This cover closes the putty barrel's compartment, beside the tower of a wall-spraying robot. Putty is poured in through a lid in it.

Datum: x rearward from the compartment's front face, y from the tower wall's outer face toward the cabinet's side, z from the top surface.
- Cabinet shell, inner faces: rear at x 375.5, side at y 193.5, with R38.5 between them.
- The tower wall, 1.5 thick, stands 1.5 above the cover. Its rear corner is rounded to R30 and ends at x 377.
- The front cabinet's top lies 113 lower, reaches from y 62 to the side, and ends 0.5 before the front face. Splashes must not run in there. Up to y 62 the cabinet has an open slot; the space behind it is wet and has a drain.
- Barrel: 310 x 162, centred at x 182, y 91, rim 5 below the surface. A foam seal 4.8 high sits on the rim and must be squeezed.
- Lid opening: x 62 to 312, y 34 to 152.
- Wet putty and washing. 100 a year.

Top and front are one 1.52 mm DC01 sheet, laser cut and bent once, so no seam lies along the edge where putty gets spilt. DC01 takes the tight bend, with a 1.52 mm inside radius, and welds to the shell. Bare, it would rust here, so both are painted after welding.

The front apron is 123 mm high. From y 62 on, it reaches 10 mm below the lower cabinet top and laps behind its edge, so splashes meet sheet, but water could still run down through the gap of 0.5 mm between them. A bead of polyurethane sealant along the corner closes it once the front cabinet is on. It must be cut to take that cabinet off, and renewed afterwards. Up to y 62, what runs down the apron drips into the drained space behind the slot.

At the tower, the sheet runs under the wall to its inner face. Through the gap of 1.5 mm between them, washing water would run into the tower, so the same sealant fills it along the whole wall and round its corner. This is done after painting, before the shell is lowered onto the robot. The bead is wiped flush with the wall's inner face, because the lift's side sheet stands close behind it. At the rear the cover steps a further 28.5 mm under the tower, because the tower's rounded corner would otherwise leave a hole outside it.

The underside lies 3.4 mm above the barrel's rim and squeezes the 4.8 mm foam by 1.4 mm. The lid opening lies wholly inside the rim, with at least 17 mm of sheet all round, so drips from its edge fall into the barrel.

The model, in build123d:

```python
"""Compartment top, in the robot's coordinates: the brief's datum lies at x 35, y 140, z 1016."""

import math
from types import SimpleNamespace
from build123d import *

SKIN = 1.52
CAB_X, CAB_Y, CAB_R = 412, 335, 40
TOP_Z = 903
BIN_Z = 1016
BIN_X = 35
TOWER_Y = 140
TOWER_R = 30
HINGE_IN = 70


def door(origin, across, inward, width, height, latch=0, step=None):
    """A door's opening: x runs from the hinge side to the latch side, y inward, z along the hinge."""
    plane = Plane(origin, x_dir=across, z_dir=Vector(across).cross(Vector(inward)))
    return SimpleNamespace(plane=plane, width=width, height=height, latch=latch, step=step, hinges=(HINGE_IN - height / 2, height / 2 - HINGE_IN))


DOORS = {
    "Left door": door((292, -CAB_Y, 629), (-1, 0, 0), (0, 1, 0), 394, 418),
    "Front door": door((-CAB_X, -244, 612), (0, 1, 0), (1, 0, 0), 414, 318),
    "Right door": door((-304, CAB_Y, 704), (1, 0, 0), (0, -1, 0), 312, 318, 53),
    "Upper rear door": door((CAB_X, 99, 1500), (0, -1, 0), (-1, 0, 0), 371, 430),
    "Lower rear door": door((CAB_X, -164, 792), (0, 1, 0), (-1, 0, 0), 324, 758, step=(263, 103)),
    "Lid": door((222, 174, BIN_Z), (0, 1, 0), (0, 0, -1), 118, 250),  # lies inside the barrel's rim
}
UP = Vector(0, 0, 1)
CUT = Mode.SUBTRACT
X, Y = Vector(1, 0, 0), Vector(0, 1, 0)


def outline(points, plane=Plane.XY):
    """A face through corners (u, v) or (u, v, radius)."""
    face = Face(Wire.make_polygon([p[:2] for p in points]))
    for radius in {p[2] for p in points if len(p) > 2 and p[2]}:
        face = face.fillet_2d(radius, [v for v in face.vertices() if any(p[2:] == (radius,) and math.dist(p[:2], (v.X, v.Y)) < 1e-6 for p in points)])
    return plane * face


def slab(points, z0, z1, plane=Plane.XY, mode=Mode.ADD):
    extrude(outline(points, plane.offset(z0)), z1 - z0, dir=plane.z_dir, mode=mode)


def fold(path, t, radius, z0, z1, plane=Plane.XY):
    """Bent sheet, t thick on the left of the path; a corner (u, v, radius) has an inside radius of its own."""
    points, sides = [Vector(*p[:2]) for p in path], []
    ways = [(b - a).normalized() for a, b in zip(points, points[1:])]
    for shift in (0, t):
        left = [UP.cross(w) * shift for w in ways]
        edges, last = [], points[0] + left[0]
        for k, (a, b) in enumerate(zip(ways, ways[1:]), 1):
            sense, half = math.copysign(1, a.cross(b).Z), math.radians(a.get_angle(b)) / 2
            r = (path[k][2] if len(path[k]) > 2 else radius) + (t if sense > 0 else 0)
            start, end = points[k] - a * r * math.tan(half) + left[k - 1], points[k] + b * r * math.tan(half) + left[k]
            edges += [Edge.make_line(last, start), Edge.make_tangent_arc(start, a, end)]
            last = end
        sides.append([*edges, Edge.make_line(last, points[-1] + left[-1])])
    ends = [Edge.make_line(p, p + UP.cross(w) * t) for p, w in ((points[0], ways[0]), (points[-1], ways[-1]))]
    extrude(plane.offset(z0) * Face(Wire([*sides[0], ends[1], *sides[1], ends[0]])), z1 - z0, dir=plane.z_dir)


FRONT = Plane((0, 0, 0), x_dir=X, z_dir=-Y)  # u = x, v = z, thickness toward -y
CORNER = CAB_R - SKIN  # inside radius of the shells
IN_X, IN_Y = CAB_X - SKIN, CAB_Y - SKIN


def leaf_outline(d, gap):
    right, top = d.width - gap, d.height / 2 - gap
    corner = [(right, d.step[1] - gap), (d.step[0] - gap, d.step[1] - gap), (d.step[0] - gap, top)] if d.step else [(right, top)]
    return [(gap, -top), (right, -top), *corner, (gap, top)]


def opening(name):
    d = DOORS[name]
    slab(leaf_outline(d, 0), -SKIN - 1, 1, Plane(d.plane.origin, x_dir=d.plane.x_dir, z_dir=-d.plane.y_dir), CUT)


with BuildPart() as top:  # sealant closes the gaps to the tower wall and to the lower cabinet top
    slab([(BIN_X + 20, TOWER_Y - SKIN), (CAB_X - TOWER_R, TOWER_Y - SKIN), (CAB_X - TOWER_R, TOWER_Y - TOWER_R), (IN_X, TOWER_Y - TOWER_R), (IN_X, IN_Y, CORNER), (BIN_X + 20, IN_Y)], BIN_Z - SKIN, BIN_Z)
    fold([(BIN_X + 30, BIN_Z), (BIN_X, BIN_Z), (BIN_X, TOP_Z - 10)], SKIN, SKIN, -IN_Y, SKIN - TOWER_Y, FRONT)
    opening("Lid")

result = top.part
```
